The front of a drone's camera head, 94 mm wide and 88 mm high with 5 mm bevelled corners, needs a cover that holds four glued windows, each 2 mm thick. From the head's centre (y sideways, z up) and forward from the plate that carries the cameras: zoom, 38 mm window at (-15, 10), lens to 14 mm; thermal, 27 mm at (27, -18), to 15 mm; wide, 21 mm at (28, 24), to 12 mm; range finder, 30 x 14 mm with 3 mm corner radii at (-18, -27), to 15 mm. The cover also clamps that 2 mm plate to the head, where M3 inserts 4 mm deep lie behind it at (±39.5, ±36.5). Round the plate, a 2 mm foam gasket lies on the head's 2 mm wide rim, and the cover's rim squeezes it to 1.35 mm. It works in rain; 120 a year.

Four windows at different depths, screw columns and a thin skin make a shape with pockets from both sides. Printed PA12 gives it in one piece.

The cover is 22 mm deep with walls of about 2 mm. Each window drops in from the front onto a narrow lip, with 0.3 mm of room all round for glue. Printed PA12 comes out within about 0.3 mm: with only 0.1 mm of room, the zoom's seat would be drawn at 38.2 mm, could measure 37.9 mm and would then refuse its pane. Drawn at 38.6 mm, it measures at least 38.3 mm. The panes lie 3 to 3.5 mm ahead of the lenses, so nothing touches. All four panes end up behind the surface round them, which protects them when the head is set down.

The zoom's opening is flared towards the front. The wide camera looks furthest to the side, so its whole corner is set back 4 mm and the rim stays out of its view.

In the corners, 9.6 mm columns carry the clamping force straight to the plate. The screw heads are sunk until 10 mm of column remains: with 2 mm of plate and 4 mm of insert, a 16 mm screw fits exactly. The screw holes are open to the rain and end inside the gasket, so water could creep past bare heads into the camera head. Each screw is therefore fitted with a ring of neutral-cure silicone sealant under its head, which is renewed whenever the cover has been off.

The model, in CadQuery:

```python
"""Bezel. The origin is the head's centre and the front faces -x: the camera plate's front lies at x = -41, and +y is the drone's right."""

import math
import cadquery as cq

HEAD_HALF = (47, 44)
HEAD_FRONT = -63
HEAD_SEAM = -41
HEAD_SCREWS = [(y, z) for y in (-39.5, 39.5) for z in (-36.5, 36.5)]
ZOOM_AT, THERMAL_AT, WIDE_AT, RANGER_AT = (-15, 10), (27, -18), (28, 24), (-18, -27)
X, Y = (1, 0, 0), (0, 1, 0)
NY = (0, -1, 0)
NZ = (0, 0, -1)
M3_CLEAR = 3.4


def octagon(x, a, b, cut, r):
    """The outline of an octagon with rounded corners, square to the x axis."""
    half = [(-a, b - cut), (cut - a, b), (a - cut, b), (a, b - cut)]
    points = [cq.Vector(*p) for p in half + [(y, -z) for y, z in reversed(half)]]
    run = r * math.tan(math.pi / 8)
    outline = cq.Workplane("YZ", origin=(x, 0, 0))
    for k, p in enumerate(points):
        start = p + (points[k - 1] - p).normalized() * run
        end = p + (points[(k + 1) % len(points)] - p).normalized() * run
        outline = outline.lineTo(start.x, start.y) if k else outline.moveTo(start.x, start.y)
        outline = outline.radiusArc((end.x, end.y), r)
    return outline.close().val()


def rod(d, lo, hi, centres):
    """Cylinders from lo to hi along the x axis."""
    return cq.Workplane("YZ", origin=(lo, 0, 0)).pushPoints(centres).circle(d / 2).extrude(hi - lo)


def head_body(rows):
    """Rows of x, inset in y, inset in z, corner bevel."""
    wires = [octagon(x, HEAD_HALF[0] - dy, HEAD_HALF[1] - dz, cut, 3) for x, dy, dz, cut in rows]
    return cq.Workplane(obj=cq.Solid.makeLoft(wires, True))


WINDOW_SEATS = {"zoom": HEAD_FRONT + 4.5, "thermal": HEAD_FRONT + 3.5, "wide": HEAD_FRONT + 7, "ranger": HEAD_FRONT + 3.5}
BEZEL_SCREW_X = HEAD_SEAM - 10
PANE_ROOM = 0.3  # all round each pane, for glue and the print's tolerance

front, seats, (ry, rz) = HEAD_FRONT, WINDOW_SEATS, RANGER_AT
skin = [(front, 3.5, 3.5, 9), (front + 6, 0, 0, 8), (front + 13, 0, 0, 5), (HEAD_SEAM, 0, 0, 5)]
ranger = cq.Workplane("YZ", origin=(front, ry, rz))

cavity = (
    head_body([(front + 2.5, 4.5, 4.5, 9), (front + 7, 2, 2, 7.5), (front + 14, 2, 2, 4), (HEAD_SEAM, 2, 2, 4)])
    .cut(cq.Workplane("YZ", origin=(front, 10.5, 1)).rect(39.5, 49, centered=False).extrude(9))
    .cut(rod(50, front, seats["zoom"] + 2, [ZOOM_AT]))
    .cut(rod(31, front, seats["thermal"] + 2, [THERMAL_AT]))
    .cut(ranger.rect(36, 20).extrude(seats["ranger"] + 2 - front))
    .cut(rod(9.6, front, HEAD_SEAM, HEAD_SCREWS))
)
bezel = head_body(skin).cut(cavity)

# the wide camera's corner is set back
setback = (
    cq.Workplane("XZ", origin=(0, 50, 0))
    .polyline([(front - 1, 3), (front + 2, 5), (front + 4, 14), (front + 4, 50), (front - 1, 50)])
    .close()
    .extrude(37.5)
)
bezel = bezel.cut(setback)

# sunk frame round the range finder
frame = (
    cq.Workplane("YZ", origin=(front, ry, rz))
    .polyline([(18, 9.5), (-21, 9.5), (-21, -3), (-14, -10), (18, -10)])
    .close()
    .extrude(0.8)
    .edges("|X")
    .edges(">Y or >Z")
    .fillet(1)
)
bezel = bezel.cut(frame)

# dimples
for at, along in (
    ((front, 11.5, 0), X),
    ((front + 9, -HEAD_HALF[0], 0), Y),
    ((front + 9, HEAD_HALF[0], 0), NY),
    ((front + 9, 0, HEAD_HALF[1]), NZ),
):
    bezel = bezel.cut(cq.Workplane(cq.Plane(origin=at, normal=along)).workplane(offset=-1).circle(1.25).extrude(1.7))

zoom_window = (
    cq.Workplane("XY", origin=(front, *ZOOM_AT))
    .polyline([
        (-1, 0), (-1, 23.5), (0.8, 23.5), (0.8, 22), (2.5, 19 + PANE_ROOM),
        (4.5, 19 + PANE_ROOM), (4.5, 17.5), (9, 17.5), (9, 0),
    ])
    .close()
    .revolve(360, (0, 0, 0), (1, 0, 0))
)
bezel = bezel.cut(zoom_window)

for name, at, d in (("thermal", THERMAL_AT, 27), ("wide", WIDE_AT, 21)):
    bezel = bezel.cut(rod(d + 2 * PANE_ROOM, front, seats[name], [at]))
    bezel = bezel.cut(rod(d - 3, front, front + 10, [at]))

ranger_pane = (
    cq.Workplane("YZ", origin=(front, ry, rz))
    .rect(30 + 2 * PANE_ROOM, 14 + 2 * PANE_ROOM)
    .extrude(seats["ranger"] - front)
    .edges("|X")
    .fillet(3 + PANE_ROOM)
)
ranger_opening = cq.Workplane("YZ", origin=(front, ry, rz)).rect(27, 11).extrude(10).edges("|X").fillet(2)
bezel = bezel.cut(ranger_pane).cut(ranger_opening)

bezel = bezel.cut(rod(M3_CLEAR, front, HEAD_SEAM, HEAD_SCREWS))
bezel = bezel.cut(rod(6.2, front, BEZEL_SCREW_X, HEAD_SCREWS))  # silicone under the heads keeps the rain out

result = bezel
```
